- Datum: middle of this part's underside; y toward the lead, z up.
- Job: close the electronics end of a mini servo, back up its circuit board and clamp its lead.
- Case above: 35.5 × 15 mm, seam at z 2.3, inner walls at x ±6.65 and y ±16.9. Screw columns fill its corners beyond x ±4.1 and y ±14.35, rounded at 1.7 mm.
- Four 1.6 mm screws at (±5.8, ±16.05); heads Ø2.5 × 0.7 mustn't stand below z 0.
- Board 12.8 × 17 mm, centred at y 5.8, underside z 2.3. A 2 mm foam pad below it should be squeezed by about a quarter.
- Motor Ø12 at y −9.85, reaching down to z 1.1.
- Lead relief in the end wall at y 17.75: neck 4.2 × 2.2 mm, centred at z 3.7. The case's notch is 4.2 mm wide with its roof at z 4.6; the neck is to be squeezed to 1.8 mm.
- 20,000 pieces a year, for dry use.

This is a shallow tray, moulded in glass-filled nylon in a two-plate mould parted at the seam.

The 0.8 mm floor leaves 1.5 mm under the board, which squeezes the foam by 25%. It also leaves 0.3 mm under the motor. Corner notches 0.9 mm deep take the screw heads, which end 0.2 mm inside the underside. There the screws bear on 1.4 mm of material.

Six lips, 0.8 mm high with 0.05 mm of play, locate the cover in the case. Two of them stand between board and motor, so they also keep the board from sliding against the can. At the lead a tongue rises to z 2.8. With the notch's roof at 4.6 it leaves the 1.8 mm that grips the relief.

The part in CadQuery (millimetres):

```python
"""Bottom cover."""

import math
import cadquery as cq

LENGTH = 35.5
WIDTH = 15
CORNER_R = 1.5
LOW_SEAM = 2.3
WALL = 0.85
FLOOR = 0.8
INSIDE_R = 0.3
LIP, LIP_PLAY, LIP_L = 0.8, 0.05, 1.5  # the lips that locate the covers
SMALL_LEAD_IN = 0.15
SLIP = 0.02
ROOM_X, ROOM_Y = WIDTH / 2 - WALL, LENGTH / 2 - WALL
SCREW_X, SCREW_Y = 5.8, 16.05
NOTCH_R, NOTCH_H, BOTTOM_BEVEL = 1.35, 0.9, 0.2
SCREW_HOLE_D = 1.7
COLUMN_R = 1.7
BOARD_L = 17
BOARD_Y = 5.8
LEAD_Z = 3.7
NECK_W = 4.2
NOTCH_GAP = 1.8  # case and cover squeeze the neck 18%, so that it grips the lead
CORNERS = [(sx * SCREW_X, sy * SCREW_Y) for sx in (-1, 1) for sy in (-1, 1)]


def corner_blocks(z, radius, height):
    """A block in each corner, rounded about the screw's axis."""
    return (
        cq.Workplane("XY", origin=(0, 0, z))
        .rarray(2 * (SCREW_X + radius), 2 * (SCREW_Y + radius), 2, 2)
        .rect(4 * radius, 4 * radius)
        .extrude(height)
        .edges("|Z")
        .fillet(radius)
    )


def room(z, column_r=COLUMN_R):
    """The cover's hollow from height z up, with a column for the screw in each corner."""
    return (
        cq.Workplane("XY", origin=(0, 0, z))
        .rect(2 * ROOM_X, 2 * ROOM_Y)
        .extrude(LOW_SEAM)
        .cut(corner_blocks(z, column_r, LOW_SEAM))
        .edges("|Z")
        .filter(lambda e: abs(e.Center().x) > ROOM_X - SLIP or abs(e.Center().y) > ROOM_Y - SLIP)
        .fillet(INSIDE_R)
        .faces("<Z")
        .edges()
        .fillet(INSIDE_R / 2)
    )


lip_x, lip_y = SCREW_X - COLUMN_R - LIP_PLAY, ROOM_Y - LIP_PLAY - LIP / 2
side_lip_y = BOARD_Y - BOARD_L / 2 - 2 * LIP_PLAY - LIP_L / 2
# Middle, width and length of each lip: two at each end, beside motor and lead, and two that also keep the board off the motor
lips = [*[((sx * (lip_x - LIP / 2), sy * lip_y), LIP, LIP) for sx in (-1, 1) for sy in (-1, 1)],
        *[((side * (ROOM_X - LIP_PLAY - LIP / 2), side_lip_y), LIP, LIP_L) for side in (-1, 1)]]

bevel_outline = (
    cq.Sketch()
    .rect(WIDTH - 2 * BOTTOM_BEVEL, LENGTH - 2 * BOTTOM_BEVEL)
    .vertices()
    .fillet(CORNER_R - BOTTOM_BEVEL)
)
bevelled = (
    cq.Workplane("XY")
    .placeSketch(bevel_outline)
    .extrude(2 * LOW_SEAM, taper=-math.degrees(math.atan(BOTTOM_BEVEL / NOTCH_H)))
)
cover = (
    cq.Workplane("XY")
    .rect(WIDTH, LENGTH)
    .extrude(LOW_SEAM)
    .edges("|Z")
    .fillet(CORNER_R)
    .intersect(bevelled)
    .cut(room(FLOOR, NOTCH_R + WALL))
)

# Corner notches for the screw heads
cover = cover.cut(corner_blocks(0, NOTCH_R, NOTCH_H))
cover = cover.cut(cq.Workplane("XY").pushPoints(CORNERS).circle(SCREW_HOLE_D / 2).extrude(LOW_SEAM))

# Lips that enter the middle case, on feet that are tied to the wall
for (x, y), width, length in lips:
    foot = (
        cq.Workplane("XY", origin=(x, y, FLOOR))
        .rect(width + 4 * LIP_PLAY, length + 4 * LIP_PLAY)
        .extrude(LOW_SEAM - FLOOR)
    )
    lip = (
        cq.Workplane("XY", origin=(x, y, LOW_SEAM))
        .rect(width, length)
        .extrude(LIP)
        .edges("|Z")
        .fillet(INSIDE_R)
        .faces(">Z")
        .chamfer(SMALL_LEAD_IN)
    )
    cover = cover.union(foot).union(lip)

# The tongue that shuts the lead's notch
tongue = (
    cq.Workplane("XY", origin=(0, LENGTH / 2 - WALL / 2, LOW_SEAM))
    .rect(NECK_W - 2 * LIP_PLAY, WALL)
    .extrude(LEAD_Z - NOTCH_GAP / 2 - LOW_SEAM)
)
cover = cover.union(tongue)

result = cover
```
